- Body of a pressure cooker's spring-loaded relief valve, opening at about 85 kPa. Steam must leave towards the back, away from the cook.
- Datum: the lid's outer face, level over a 20 mm circle; plus is upwards.
- Lid: 5 mm thick, with a 10.2 mm hole that has two flats 8.7 mm apart.
- Seal: silicone ring 18 × 12 × 2 mm on the lid, to be squeezed to 1.6 mm.
- Below the lid: a closed M10 × 1 nut, threaded 12 mm deep. Seven 3 mm holes beyond the thread let the steam in.
- Stem: a 90 degree cone, 9 mm at its widest, that closes a 6 mm bore and lifts 2.5 mm. A spring 9 mm across stands on it.
- Bonnet: 19 mm across, M14 × 1 inside for 15 mm from its foot. Foot at 11.1 mm, roof at 27.6 mm; the stem's seat must lie 23.5 mm below the roof. It is unscrewed by hand for washing.
- 20,000 a year.

The seat, its bore and the bonnet's thread must run true to each other, so the body is turned from stainless 303 bar with all three cut in one chucking.

The seat is the rim of the 6 mm bore, 4.1 mm above the lid. Over it a 10.2 mm chamber clears cone and spring. Two 4.5 mm blow holes leave the chamber level with the cone. Together they have 32 mm², more than the bore's 28 mm², so they don't throttle it. They point 35 degrees either side of straight back. Flats 8.5 mm apart on the threaded spigot fit the lid's hole and keep that direction; the fitter must check it isn't reversed.

A 12 mm collar under the body passes through the seal and lands on the lid, which limits the squeeze to 1.6 mm. The body is 19 mm across, like the bonnet. Above it a relief groove lets the bonnet screw down until its foot meets the body.

The model, in CadQuery:

```python
"""Valve body. The blow holes lie below the spring and point away from the cook.

z = 0 is the underside of the 19 mm body, 1.6 mm above the lid's outer face.
"""

import cadquery as cq

SEAL_SET = 1.6
SPIGOT_D = 10
SPIGOT_L = 17
SPIGOT_AF = 8.5
SEAL_STOP_D = 12
VALVE_D = 19
BODY_H = 9.5
RING_DEPTH = 0.5
VALVE_BORE, VALVE_SEAT, CHAMBER_D, BLOW_D, BLOW_Z, BLOW_ANGLES = 6, 2.5, 10.2, 4.5, 5, (55, 125)
BONNET_THREAD_D = 14
STUB_Z = 23
RELIEF_W = 2
RELIEF_D = 12.6


def spigot():
    """Outline of the threaded spigot under a fitting, and of the collar that limits the seal's squeeze."""
    r, stop = SPIGOT_D / 2, SEAL_STOP_D / 2
    return [(0, -SPIGOT_L), (r - 0.8, -SPIGOT_L), (r, 0.8 - SPIGOT_L), (r, -SEAL_SET), (stop, -SEAL_SET), (stop, 0)]


def valve_outline():
    """Above the spigot: the body, a thread relief, and the thread for the bonnet."""
    r, thread, top = VALVE_D / 2, BONNET_THREAD_D / 2, BODY_H + RELIEF_W
    return [(r - RING_DEPTH, 0), (r, RING_DEPTH), (r, BODY_H - RING_DEPTH), (r - RING_DEPTH, BODY_H), (RELIEF_D / 2, BODY_H), (RELIEF_D / 2, top),
            (thread, top), (thread, STUB_Z - 0.8), (thread - 0.8, STUB_Z), (0, STUB_Z)]


body = (
    cq.Workplane("XZ")
    .polyline(spigot() + valve_outline())
    .close()
    .revolve(360, (0, 0), (0, 1))
    .faces(">Z")
    .workplane(origin=(0, 0, STUB_Z))
    .cboreHole(VALVE_BORE, CHAMBER_D, STUB_Z - VALVE_SEAT)
)

blow_hole = (
    cq.Workplane("YZ", origin=(VALVE_BORE / 2, 0, BLOW_Z))
    .circle(BLOW_D / 2)
    .extrude(VALVE_D - VALVE_BORE)
)
for a in BLOW_ANGLES:
    body = body.cut(blow_hole.rotate((0, 0, 0), (0, 0, 1), a))

flat_x = (SPIGOT_AF + SPIGOT_D) / 2
flats = (
    cq.Workplane("XY", origin=(0, 0, -SEAL_SET))
    .pushPoints([(flat_x, 0), (-flat_x, 0)])
    .rect(SPIGOT_D, SPIGOT_D)
    .extrude(-SPIGOT_L)
)

result = body.cut(flats)
```
